Design the lower half of a dishwasher's bottom spray arm. The upper half has the washing jets, and none that turn the arm; this half has to do that and to carry the arm. Origin on the arm's axis in the joint between the halves, z downward.
- The upper half's joint face is flat, 440 mm long, 26 mm wide at the tips and 53 mm in the middle. The joint must be watertight.
- Water comes up through a fixed bush at up to 0.4 bar. Its shank is 20.5 mm in diameter. Its 27.6 mm flange, inside the arm, faces down at z 8; the fixed seat below it is at z 15.2.
- Fixed pipes reach up to z 20 from 33 mm off the axis outward. Keep 10 mm clear of them.
- Detergent water at 70 °C. 200,000 a year.

The pipes leave 10 mm of height. At rest the arm sits 0.2 mm lower, and under pressure its floor bulges, so the shell uses all of it only within 20 mm of the axis, and 8 mm over the pipes. It is a PP moulding with 1.8 mm walls, parted and gated at the joint face, where hot-plate welding to the upper half melts the gate scar away. The sides lean 20°, so it leaves the mould easily.

A plain floor at z 10 would be too weak. Over the pipes it is a flat strip about 40 mm wide, and at 0.4 bar it would bulge nearly 2 mm in PP at 70 °C (E about 500 MPa), and more as it creeps. That would leave about 8 mm of the 10 mm clearance. So the floor has cross ribs inside, 1.2 mm thick, 5 mm high and 15 mm apart, which keep the bulge to about 0.6 mm. From 20 mm off the axis outward it also lies 2 mm higher, at z 8 outside: 20 - 8 - 0.2 - 0.6 = 11.2 mm clear. The 1.2 mm to spare is for creep, which can treble the bulge before the clearance is missed.

The last ribs stand 170 mm off the axis. Beyond them the floor is at most 24 mm wide, and bulges only about 2 × (24 / 40)^4 = 0.3 mm. All ribs stop 2 mm short of the sides, so that water left in the arm drains to the lower middle and out through the hub's play.

In the middle a hub reaches to z 15. With the shell's floor it is 6.8 mm thick, in the 7.2 mm between flange and seat, so the arm has 0.4 mm of play and runs on water. The bore, about 21 mm, clears the shank.

Two notches in the joint face, 2.5 x 2 mm, open through opposite sides 198 mm from the axis. Their jets push the arm round. Past the square edges each jet narrows to about 0.6 of the notch's 5 mm²: 2 × 40,000 Pa × 3 mm² = 0.24 N each, so about 0.1 Nm together at full pressure. The notches need no slide in the mould.

The weld melts about 0.5 mm off the joint face, so the face is moulded with that much stock, to z -0.5. Without it the notches would end up 1.5 mm deep, and the push at about 0.07 Nm. Their floors lie at z 2, so they are moulded 2.5 mm deep and are 2 mm deep after the weld.

CAD program (FreeCAD, mm):

```python
"""Lower arm shell."""

import math

import FreeCAD as App
import Part
from FreeCAD import Vector

BUSH = 20
ARM_L = 440
ARM_H = 10
ARM_T = 1.8
ARM_HUB = 5
HUB_BORE = BUSH + 1.2
SIDES = (-1, 1)
STOCK = 0.5  # melted off the joint face by the weld
STOCK_LEAN = 0.18  # what the leaning sides gain over the stock
FLOOR_H = 8  # over the pipes
MIDDLE_R = 20  # the floor keeps the full height within this
RIB_T = 1.2
RIB_H = 5
RIB_GAP = 2
RIBS_X = range(20, 171, 15)


def rounded_polygon(corners, radii):
    """A closed wire through the corners, each rounded to its radius."""
    arcs = []
    for i, corner in enumerate(corners):
        u = (corners[i - 1] - corner).normalize()
        v = (corners[(i + 1) % len(corners)] - corner).normalize()
        half = u.getAngle(v) / 2
        reach = radii[i] / math.tan(half)
        middle = (u + v).normalize() * (radii[i] / math.sin(half) - radii[i])
        arcs.append((corner + u * reach, corner + middle, corner + v * reach))
    edges = []
    for i, (start, middle, end) in enumerate(arcs):
        edges.append(Part.Arc(start, middle, end).toShape())
        edges.append(Part.LineSegment(end, arcs[(i + 1) % len(arcs)][0]).toShape())
    return Part.Wire(edges)


def tapered_disc(radius, height, taper, z=0):
    """A round boss or bore that narrows upwards from z."""
    top = radius - height * math.tan(math.radians(taper))
    return Part.makeCone(radius, top, height, Vector(0, 0, z))


def arm_moulding(length):
    """Half of a spray arm, whose weld face melts down to z = 0."""
    def plan(inset, lean, z):
        """The outline at z, where the sides have leaned in by lean."""
        tip, x = 13 - inset, length / 2 - inset
        slope = (27 - inset - tip) / x
        tip_r, middle_r = tip - 2 - lean, 150 - lean
        y = 27 - inset - lean * math.hypot(1, slope)
        x -= lean
        tip = y - slope * x
        corners = [(-x, -tip), (0, -y), (x, -tip), (x, tip), (0, y), (-x, tip)]
        return rounded_polygon(
            [Vector(cx, cy, z) for cx, cy in corners],
            [tip_r, middle_r, tip_r, tip_r, middle_r, tip_r],
        )

    def leaning(inset, height):
        """The plan's solid, from the weld's stock to the given height."""
        lean = (STOCK + height) * math.tan(math.radians(20))
        bottom = plan(inset - STOCK_LEAN, 0, -STOCK)
        top = plan(inset - STOCK_LEAN, lean, height)
        return Part.makeLoft([bottom, top], True, True)

    # cross ribs stiffen the floor, and stop short of the sides to let water drain
    rib_z = FLOOR_H - ARM_T - RIB_H
    rib_top = rib_z + RIB_H + 1
    low = RIB_T / 2
    high = low + (RIB_H + 1) * math.tan(math.radians(0.5))
    profile = Part.makePolygon([
        Vector(-low, -30, rib_z),
        Vector(low, -30, rib_z),
        Vector(high, -30, rib_top),
        Vector(-high, -30, rib_top),
        Vector(-low, -30, rib_z),
    ])
    rib = Part.Face(profile).extrude(Vector(0, 60, 0))
    ribs = Part.makeCompound([rib.translated(Vector(s * x, 0, 0)) for s in SIDES for x in RIBS_X])
    ribs = ribs.common(leaning(ARM_T + RIB_GAP, FLOOR_H))
    cavity = leaning(ARM_T, FLOOR_H - ARM_T).cut(ribs)

    # the lower middle has room for the bush's flange
    middle = tapered_disc(MIDDLE_R, ARM_H - FLOOR_H, 1, FLOOR_H)
    hollow = tapered_disc(MIDDLE_R - ARM_T, ARM_H - ARM_T, 1)
    shell = leaning(0, FLOOR_H).fuse(middle).cut(cavity).cut(hollow)

    hub = tapered_disc(HUB_BORE / 2 + ARM_T, ARM_HUB, 1, ARM_H)
    bore = tapered_disc(HUB_BORE / 2, ARM_H + ARM_HUB, 0.5)
    shell = shell.fuse(hub).cut(bore)

    # the two jets that drive it
    for s in SIDES:
        corner = Vector(s * (length / 2 - 22) - 2.5 / 2, s * 14 - 10 / 2, -STOCK)
        shell = shell.cut(Part.makeBox(2.5, 10, STOCK + 2, corner))
    return shell.removeSplitter()


result = arm_moulding(ARM_L)
Part.show(result)
```
